Screws have worked loose on mains wires, so each of the two poles in a telecom supply's inlet clamps its wire, up to 10 mm², with a spring that must hold a 90 N pull; that makes 4,000 a year. In the pole's plane (y inward from the panel's face, z from the plane between the poles), the spring presses the wire onto a copper floor at z 3 near y -4 and bears up against a copper roof at z 18.7, between y -6.2 and -2.2, whose side wall stands 3.5 mm from the centre line. It bends round a 4 mm post at y -11.7, z 15.1, backed by a moulded cradle of 3.8 mm radius in a chamber 9.8 mm wide; two more leaves of 0.4 mm nest inside it, and a pusher with a round nose lifts all three over a 5.5 mm stroke.

Friction alone will not hold the wire: an estimated 50 N of clamping, at a friction of 0.3 on two faces, gives 30 N against the 90 N asked. The closed leg therefore slopes at 21 degrees, then turns down at a knee to 80 degrees, and its end edge meets the wire steeply. A pull draws the tip back and down, so the edge bites. The hold is still to be tested.

The leaf is 0.4 mm spring-hard stainless strip, cut and bent. A single 1.2 mm leaf in place of the three would strain three times as much at the same opening. Stainless needs no plating, and the copper floor carries the current.

The program draws the leaf free, as it is bent. Bent to its closed shape, with the tip just touching the floor, it would have no preload, and the three would press the wire with some 14 N less than the 50 N above. The loop is therefore opened by 4 degrees, from a bend of 159 to one of 155, which brings the free leg to 25 degrees above the knee and 84 below, and its tip to 0.5 mm below the floor's face. The two inner leaves need the same 4 degrees, which is asked of their designer.

The loop has an outside radius of 3.6 mm, which leaves 0.4 mm round the post with all three leaves in place. It is 8.8 mm wide. At that width heel and leg would strike the wall 3.5 mm off centre, so the leg narrows to 6.6 mm and the heel tapers to 2 mm.

The part in CadQuery (millimetres):

```python
"""Inlet spring, drawn free; its loop is bent 4 degrees less than when it sits closed, so its leg points further down."""

import math

import cadquery as cq

EAST = (1, 0, 0)
INLET_L = 24
POLE_W = 8.8
INLET_FRONT_Y = -21
INLET_ROOM = [(INLET_FRONT_Y, 1.5), (3.5, 1.5), (3.5, 10.4), (0.3, 10.4), (-2, 12.8), (-2, 13.4), (-7.6, 13.4), (-7.6, 17.2),
              (-2, 17.2), (-2, 20.3), (INLET_FRONT_Y, 20.3)]
INLET_BAR_T = 1.5
INLET_BAR_Z = (INLET_ROOM[0][1], INLET_ROOM[0][1] + INLET_BAR_T)
CAGE_ROOF = 18.7
CLAMP_T, CLAMP_R, CLAMP_KNEE_R = 0.4, 3.6, 1.6  # one leaf, outside of the loop, inside of the knee
CLAMP_SLOPES, CLAMP_PRELOAD = (21, 80), 4  # degrees: the closed leg above and below its knee, and how much steeper it is when free
CLAMP_AT, CLAMP_HEEL, CLAMP_HEEL_W = (-11.7, CAGE_ROOF - CLAMP_R), 9.3, 2
CLAMP_SHOULDER, CLAMP_TIP_W, CLAMP_TIP_Y = 1.5, 6.6, -4


def free(point):
    """Where a point of the closed leg lies on the free leaf, whose leg is turned down about the loop's middle."""
    turn, arm = math.radians(CLAMP_PRELOAD), point - cq.Vector(*CLAMP_AT)
    return (CLAMP_AT[0] + arm.x * math.cos(turn) + arm.y * math.sin(turn),
            CLAMP_AT[1] + arm.y * math.cos(turn) - arm.x * math.sin(turn))


def clamp_leg(depth):
    """The clamp spring's leg, so deep behind its face: where it leaves the loop, the corner of its knee, and its tip."""
    upper, lower = (cq.Vector(math.cos(math.radians(slope)), -math.sin(math.radians(slope))) for slope in CLAMP_SLOPES)
    root = cq.Vector(*CLAMP_AT) + cq.Vector(-upper.y, upper.x) * (depth - CLAMP_R)
    tip = cq.Vector(CLAMP_TIP_Y, INLET_BAR_Z[1]) + cq.Vector(-lower.y, lower.x) * depth
    knee = root + upper * ((tip - root).cross(lower).z / upper.cross(lower).z)
    return [free(p) for p in (root, knee, tip)]


(y, z), half = CLAMP_AT, CLAMP_TIP_W / 2
face_root, face_knee, face_tip = clamp_leg(0)
root, knee, tip = clamp_leg(CLAMP_T)
leaf = (
    cq.Workplane("YZ")
    .moveTo(y + CLAMP_HEEL, CAGE_ROOF)
    .lineTo(y, CAGE_ROOF)
    .threePointArc((y - CLAMP_R, z), face_root)
    .lineTo(*face_knee)
    .lineTo(*face_tip)
    .lineTo(*tip)
    .lineTo(*knee)
    .lineTo(*root)
    .threePointArc((y - CLAMP_R + CLAMP_T, z), (y, CAGE_ROOF - CLAMP_T))
    .lineTo(y + CLAMP_HEEL, CAGE_ROOF - CLAMP_T)
    .close()
    .extrude(POLE_W / 2, both=True)
)
leaf = leaf.edges(cq.selectors.NearestToPointSelector((0, *face_knee))).fillet(CLAMP_KNEE_R)
leaf = leaf.edges(cq.selectors.NearestToPointSelector((0, *knee))).fillet(CLAMP_KNEE_R + CLAMP_T)

# Heel and leg are narrowed, to enter the cage and to share the loop's bending
heel_side = (
    cq.Workplane("XY", origin=(0, 0, CAGE_ROOF - CLAMP_T / 2))
    .polyline([(POLE_W / 2, y), (POLE_W, y), (POLE_W, y + CLAMP_HEEL), (CLAMP_HEEL_W / 2, y + CLAMP_HEEL),
               (half, y + CLAMP_SHOULDER)])
    .close()
    .extrude(CLAMP_T, both=True)
)
leg_side = (
    cq.Workplane(cq.Plane((0, *root), EAST, (0, root[1] - knee[1], knee[0] - root[0])))
    .workplane(offset=CLAMP_T)
    .polyline([(half, CLAMP_SHOULDER), (POLE_W / 2, 0), (POLE_W, 0), (POLE_W, INLET_L), (half, INLET_L)])
    .close()
    .extrude(-z)
)
for side in (heel_side, leg_side):
    leaf = leaf.cut(side).cut(side.mirror("YZ"))

result = leaf
```
